A 2.9 kg antenna, 280 mm wide, hangs on an outside wall by this part. Four M6 bolts join them, at (±96, ±67) from the part's centre, with their 10 mm hexagon heads on the wall side. Round each bolt the part bears on a 12 mm metal spacer and presses a 20 mm rubber washer. The antenna's end caps begin 137 mm above and 161 mm below the centre. The wall has four 5 mm hexagon-head screws, whose places are free; a fitter hangs the antenna on them and then tightens them with a spanner from the side. Gusts load it with 260 N toward or away from the wall, which may be at most 30 mm behind the antenna's mounting plane. Yearly number: 10,000.

The bolt heads need space before the wall and the wall screws need access, which suggests a hat section: a web on the antenna and two flanges on the wall, 20 mm deep in all.

I stamp it from 2.5 mm aluminium 5052-H32, bent at a radius of one thickness and anodised for outdoor use. The web is 222 mm wide and 160 mm high, so it covers the washers and stays between the caps.

Under 260 N away from the wall, the bolts on each side pull on the web with 130 N, 28 mm from the wall screws. That is 3640 Nmm on a section of 147 x 2.5 mm between the holes, or about 24 MPa, far below yield.

The flanges carry four keyholes, 11 mm with a 5.5 mm slot going upward, so the bracket drops onto the screws. They are at x = ±124, outside the legs, where a spanner reaches in from the side. Their edges stay 5 mm from the bends, so bending does not distort them.

CAD program (CadQuery, mm):

```python
"""Wall bracket. A hat section: web on z = 0, keyholes in the flanges"""

import cadquery as cq

M6_CLEAR = 6.6
ELEMENT_XY = 67
BOLT_X = 96
BRACKET_T, BRACKET_R, BRACKET_L, WEB_W, BRACKET_H, BRACKET_W, BRACKET_CORNER = 2.5, 2.5, 160, 222, 20, 268, 5
KEYHOLES, KEYHOLE_D, KEYHOLE_SLOT, KEYHOLE_L = [(x, y) for x in (-124, 124) for y in (-62, 50)], 11, 5.5, 12
BRACKET_HOLES = [(x, y) for x in (-BOLT_X, BOLT_X) for y in (-ELEMENT_XY, ELEMENT_XY)]


def is_bend(edge):
    return abs(edge.Center().x) < BRACKET_W / 2 - 1


def is_inside(edge):
    return BRACKET_T / 2 < edge.Center().z < BRACKET_H - BRACKET_T / 2


end, outer, inner = BRACKET_W / 2, WEB_W / 2, WEB_W / 2 - BRACKET_T
bracket = (
    cq.Workplane("XZ")
    .polyline([
        (-end, BRACKET_H), (-inner, BRACKET_H), (-inner, BRACKET_T),
        (inner, BRACKET_T), (inner, BRACKET_H), (end, BRACKET_H),
        (end, BRACKET_H - BRACKET_T), (outer, BRACKET_H - BRACKET_T), (outer, 0),
        (-outer, 0), (-outer, BRACKET_H - BRACKET_T), (-end, BRACKET_H - BRACKET_T),
    ])
    .close()
    .extrude(BRACKET_L / 2, both=True)
)
bracket = bracket.edges("|Y").filter(lambda e: is_bend(e) and is_inside(e)).fillet(BRACKET_R)
bracket = bracket.edges("|Y").filter(lambda e: is_bend(e) and not is_inside(e)).fillet(BRACKET_R + BRACKET_T)
bracket = bracket.edges("|Z and (<X or >X)").fillet(BRACKET_CORNER)

holes = cq.Workplane("XY").pushPoints(BRACKET_HOLES).circle(M6_CLEAR / 2).extrude(BRACKET_H)
keyholes = cq.Workplane("XY").pushPoints(KEYHOLES).circle(KEYHOLE_D / 2).extrude(BRACKET_H)
slots = (
    cq.Workplane("XY")
    .pushPoints([(x, y + KEYHOLE_L / 2) for x, y in KEYHOLES])
    .slot2D(KEYHOLE_L + KEYHOLE_SLOT, KEYHOLE_SLOT, 90)
    .extrude(BRACKET_H)
)

result = bracket.cut(holes).cut(keyholes).cut(slots)
```
